A user tightens a small clamp by pulling on a bar that slides through the head of its screw. The bar is also meant to protect the rest of the clamp from too strong a pull. The datum is the screw's axis.

- Screw head: 11 mm round, with a 6.3 mm hole straight through it, square to the axis.
- The bar slides by hand to either side, turns with the screw and can never drop out.
- Slid fully to one side, a 100 N pull near its end must give 6.4 N m.
- No part of it may reach beyond 75 mm from the axis.
- It must carry 100 N without lasting bend, start to bend before 120 N, and fold rather than snap.
- Damp workshops, bare hands, lowest cost.
- One per clamp, 20,000 a year.

The bar has to be weak on purpose, so its diameter and steel are chosen together. A 6 mm rod runs in the 6.3 mm hole with 0.3 mm of play. At 100 N it carries about 280 MPa where it leaves the head. Lightly drawn C10C wire, with a proof stress of about 320 MPa, therefore starts to bend near 115 N and folds near 195 N. Harder wire would defeat the purpose.

Knobs of 8 mm are 1.7 mm larger than the hole and hold the bar captive. Their centres are 72 mm apart, so with one knob against the head the other stands 64 mm from the axis, which gives the 6.4 N m. The end reaches 67.5 mm.

Both knobs are upset from the rod itself, which saves two parts and their joints. One is cold headed before zinc plating, the other after the rod is through the head. A 0.5 mm radius joins each knob to the rod.

The model, in FreeCAD:

```python
"""Handle. Both knobs are upset from the rod, the second after it is put through the screw.

Z runs along the rod, from its middle, which lies on the screw's axis only while the handle is centred.
"""

import math

import FreeCAD as App
import Part
from FreeCAD import Vector

ROD_D, HANDLE_L = 6, 79
KNOB_D, KNOB_SPACING, KNOB_R = 8, 72, 0.5

rod_r, knob_r = ROD_D / 2, KNOB_D / 2
end_z, knob_z = HANDLE_L / 2, KNOB_SPACING / 2
end_r = math.sqrt(knob_r**2 - (end_z - knob_z) ** 2)  # flat on the end of each knob
neck_z = knob_z - math.sqrt(knob_r**2 - rod_r**2)  # where the rod meets the knob

bottom, top = Vector(0, 0, -end_z), Vector(0, 0, end_z)
bottom_rim, top_rim = Vector(end_r, 0, -end_z), Vector(end_r, 0, end_z)
bottom_neck, top_neck = Vector(rod_r, 0, -neck_z), Vector(rod_r, 0, neck_z)

profile = Part.Wire([
    Part.LineSegment(bottom, bottom_rim).toShape(),
    Part.Arc(bottom_rim, Vector(knob_r, 0, -knob_z), bottom_neck).toShape(),
    Part.LineSegment(bottom_neck, top_neck).toShape(),
    Part.Arc(top_neck, Vector(knob_r, 0, knob_z), top_rim).toShape(),
    Part.LineSegment(top_rim, top).toShape(),
    Part.LineSegment(top, bottom).toShape(),
])
handle = Part.Face(profile).revolve(Vector(0, 0, 0), Vector(0, 0, 1), 360)

# the two necks
necks = [
    e for e in handle.Edges
    if isinstance(e.Curve, Part.Circle) and abs(e.Curve.Radius - rod_r) < 1e-6
]
handle = handle.makeFillet(KNOB_R, necks)

result = handle
Part.show(result)
```
